An ultrasonic head hangs under a flat foot plate, which is welded to the lower end of a tube leg. The plate sticks out to one side, and this part stiffens it from above. One design must suit both legs of the yoke.

Datum: the leg's axis and the plate's top face.
- Legs: 139.7 and 152.4 mm diameter.
- Plate: 9.53 mm aluminium, reaching 179 mm out and about 125 mm wide beside the leg.
- Four M8 studs come up through it, 100 and 160 mm out and 26 mm to either side. They carry 20 mm washers and nuts that must take a socket.
- Load: a head of about 3 kg, and a knock of 500 N on the nozzle's tip, 290 mm out.
- Wet, and painted with the yoke.
- 40 a year.

The knock bends the plate beside the leg with 500 × (290 − 76) = 107 Nm. Alone, the plate would see 107,000 / (125 × 9.53² / 6) = 57 MPa right at a weld, where aluminium is softest. A fin above it, 145 mm high and of the same 9.53 mm sheet, meets the leg along 135 mm. It cuts that to 107,000 / (9.53 × 135² / 6) = 4 MPa, and keeps the head's aim steady.

It stands on the middle line, so its faces are 21 mm from the studs' centres and a socket fits over the nuts. It runs 96 mm out from the tube, which ends on the plate with either leg.

The sloping edge doesn't run out to points: 14 mm is left at the toe and 12 mm at the top, so the weld has metal to end on. The part is 6061-T6, laser-cut, and welded to leg and plate.

Its inner lower corner is cut off by 10 mm at 45°, because the weld that joins the leg to the plate, about 5 mm a side, lies just there. A square corner would ride on that weld, 2.5 mm off both leg and plate. The cut begins 5 mm beyond the weld on either side, so the part sits down on both.

The part in CadQuery (millimetres):

```python
"""Sole gusset, lying flat: x runs outward from the tube's face (not the leg's axis), y up from the plate's top face, z through the thickness."""

import cadquery as cq

SOLE_T = 9.53
WELD_ROOM = 10  # cut off the inner corner, clear of the weld between leg and plate

result = (
    cq.Workplane("XY")
    .polyline([(WELD_ROOM, 0), (96, 0), (96, 14), (12, 145), (0, 145), (0, WELD_ROOM)])
    .close()
    .extrude(SOLE_T)
)
```
